The upper body of a disinfection robot stands on one horizontal plate. From its centre (front −y), four M8 posts carry it at (±150, ±100). On it stand eight M5 frame posts at (±149, ±161) and (±204.5, ±121), four M6 tie rods at (±156, ±55), which clamp the tank down with 100 N each, and equipment walls held by M4 screws at (±189, ±90) and (±60, 168). Covers drop over 4 mm pins at (±123, ±203). Cable entries need 24 mm holes at (±102, 176), and a 25 mm drainpipe passes at (−108, −90). Four laser sensors near (±66, ±200), each on two M3 screws, look down and outward through it, toed 15 degrees to the side. A 24 kg tank unit rests along x = ±70, and van knocks reach 2 g. The 3 mm covers around it measure 436 × 452 mm outside, crowned front and rear. We build 150 a year, and disinfectant may drip on it.

Nearly everything here is a hole in the right place, so the deck is a flat plate, laser-cut, then tapped and reamed in a jig. Aluminium 5052 stands occasional drips without a coat.

It is 6.35 mm thick. At 2 g the tank's 471 N, 80 mm in from the posts, gives 18.8 N m, and its rods add 17.2. On the 200 mm between front and rear posts that is about 27 MPa and roughly 1.2 mm of sag. The thickness also gives the M6 rods one diameter of thread, so no nuts are needed underneath.

The outline follows the covers 4 mm inside their outer face, which leaves 1 mm of air behind the crowned ones. Pin holes are reamed to 4 mm, because they set the covers' gaps.

Each sensor looks through a 9 × 21 mm slot, turned with its beam. The slot is long because a beam that leaves at a slant needs more length than width.

The part in build123d (millimetres):

```python
"""Body deck."""

import math
from build123d import *

WALL = 3  # formed and flat covers, ABS and ASA
THICK_PLATE = 6.35
CLEAR = {3: 3.4, 4: 4.5, 5: 5.5, 6: 6.6, 8: 9}  # clearance holes
BOND = 0.1
BODY = (218, 226, 1000, 95)
GAP_X, GAP_Y = 150, 100
RISER_X, RISER_Y, GROMMET_HOLE = 102, 176, 24
BAY_ANGLE = 34
PANEL_X = 214.5
PANEL_SCREW_Y = 121
CLEAT_HOLE = 12
CLEAT_X = 125
DECK_Z = 217
DECK_TOP = DECK_Z + THICK_PLATE
POST_W = 20
POST_R = 46
SIDE_WALL_X = 174
SIDE_WALL_SCREW = 90
REAR_WALL_Y = 153
REAR_WALL_SCREW = 60
CLIFF_X = 66
CLIFF_Y = 200
CLIFF_TOE = 15
CLIFF_PITCH = 27
CLIFF_SLOT = (9, 21)
OVERFLOW_AT = (-108, -90)
DOWNPIPE = (25, 2)
ROD_X = 156
ROD_Y = 55
Z = Vector(0, 0, 1)
SIDES = (1, -1)


def grid(across, along, x=0, y=0):
    """The four corners of a hole pattern."""
    return [(x + i * across / 2, y + j * along / 2) for j in SIDES for i in SIDES]


def spot(at, way=Z, across=None):
    return Plane(Vector(at), x_dir=across, z_dir=way).location


def corner(form):
    half_w, half_d, crown, radius = form
    return half_w - radius, half_d - crown + math.sqrt((crown - radius) ** 2 - (half_w - radius) ** 2)


def on_face(form, x, z, inset=0, end=-1, lean=0):
    """A frame on the front (end -1) or the rear of an outline, its z pointing out and its y up."""
    _, half_d, crown, radius = form
    cx, cy = corner(form)
    if abs(x) > cx * crown / (crown - radius):
        cx = math.copysign(cx, x)
    else:
        cx, cy, radius = 0, half_d - crown, crown
    sin = (x - cx) / radius
    out = Vector(sin, end * math.sqrt(1 - sin * sin), 0)
    return spot(Vector(cx, end * cy, z) + out * (radius - inset), out + Z * math.tan(lean), Z.cross(out))


def plan(form, inset=0, z=0):
    """The crowned, round-cornered outline of base and body."""
    _, half_d, crown, radius = form
    cx, cy = corner(form)
    start = math.asin(cx / (crown - radius))
    arc = [(cx + (radius - inset) * math.sin(t), cy + (radius - inset) * math.cos(t)) for t in (start, start / 2 + math.pi / 4, math.pi / 2)]
    with BuildSketch(Plane.XY.offset(z)) as outline:
        with BuildLine():
            for i in SIDES:
                ThreePointArc((-arc[0][0], i * arc[0][1]), (0, i * (half_d - inset)), (arc[0][0], i * arc[0][1]))
                Line((i * arc[2][0], -cy), (i * arc[2][0], cy))
                for j in SIDES:
                    ThreePointArc(*[(i * x, j * y) for x, y in arc])
        make_face()
    return outline.sketch


def holes(pattern, plane=Plane.XY):
    """Round holes from (diameter, places) pairs."""
    with BuildSketch(plane) as circles:
        for d, places in pattern:
            with Locations(*places):
                Circle(d / 2)
    return circles.sketch


GAP_POSTS = grid(2 * GAP_X, 2 * GAP_Y)
RISERS = [(i * RISER_X, RISER_Y) for i in SIDES]
BAY_WAYS = [(i, j, Vector(i * math.sin(math.radians(BAY_ANGLE)), j * math.cos(math.radians(BAY_ANGLE)))) for j in (-1, 1) for i in SIDES]
BAYS = [spot((i * corner(BODY)[0], j * corner(BODY)[1], 0), Z, way) for i, j, way in BAY_WAYS]
POSTS = [tuple((bay * Pos(POST_R, 0)).position)[:2] for bay in BAYS] + grid(2 * PANEL_X - POST_W, 2 * PANEL_SCREW_Y)
CLEATS = [on_face(BODY, i * CLEAT_X, 0, WALL + BOND, j) * Rot(-90, 0, 0) for j in (-1, 1) for i in SIDES]
CLEAT_PINS = [tuple((cleat * Pos(0, CLEAT_HOLE)).position)[:2] for cleat in CLEATS]
FOOT_HOLE = 15  # from a wall's inner face to the screws in its flanges
WALL_SCREWS = grid(2 * (SIDE_WALL_X + FOOT_HOLE), 2 * SIDE_WALL_SCREW) + [(i * REAR_WALL_SCREW, REAR_WALL_Y + FOOT_HOLE) for i in SIDES]
RODS = grid(2 * ROD_X, 2 * ROD_Y)
CLIFFS = [Location((i * CLIFF_X, j * CLIFF_Y, DECK_TOP), (0, 0, 90 - 90 * j - i * j * CLIFF_TOE)) for j in SIDES for i in SIDES]  # y points outward
CLIFF_EARS = [(i * CLIFF_PITCH / 2, 4) for i in SIDES]
CLIFF_SCREWS = [tuple((cliff * Pos(ear)).position)[:2] for cliff in CLIFFS for ear in CLIFF_EARS]
DECK_TAPS = [(6, RODS), (4, WALL_SCREWS), (3, CLIFF_SCREWS)]

with BuildPart() as deck:
    extrude(plan(BODY, WALL + 1), amount=THICK_PLATE, dir=Z)
    extrude(holes(DECK_TAPS + [(CLEAR[8], GAP_POSTS), (CLEAR[5], POSTS), (4, CLEAT_PINS), (GROMMET_HOLE, RISERS), (DOWNPIPE[0] + 1, [OVERFLOW_AT])]), amount=THICK_PLATE, mode=Mode.SUBTRACT)
    with BuildSketch(*[Pos(0, 0, -DECK_TOP) * cliff * Pos(0, CLIFF_EARS[0][1]) for cliff in CLIFFS]):
        RectangleRounded(*CLIFF_SLOT, 3)
    extrude(amount=THICK_PLATE, mode=Mode.SUBTRACT)

result = deck.part
```
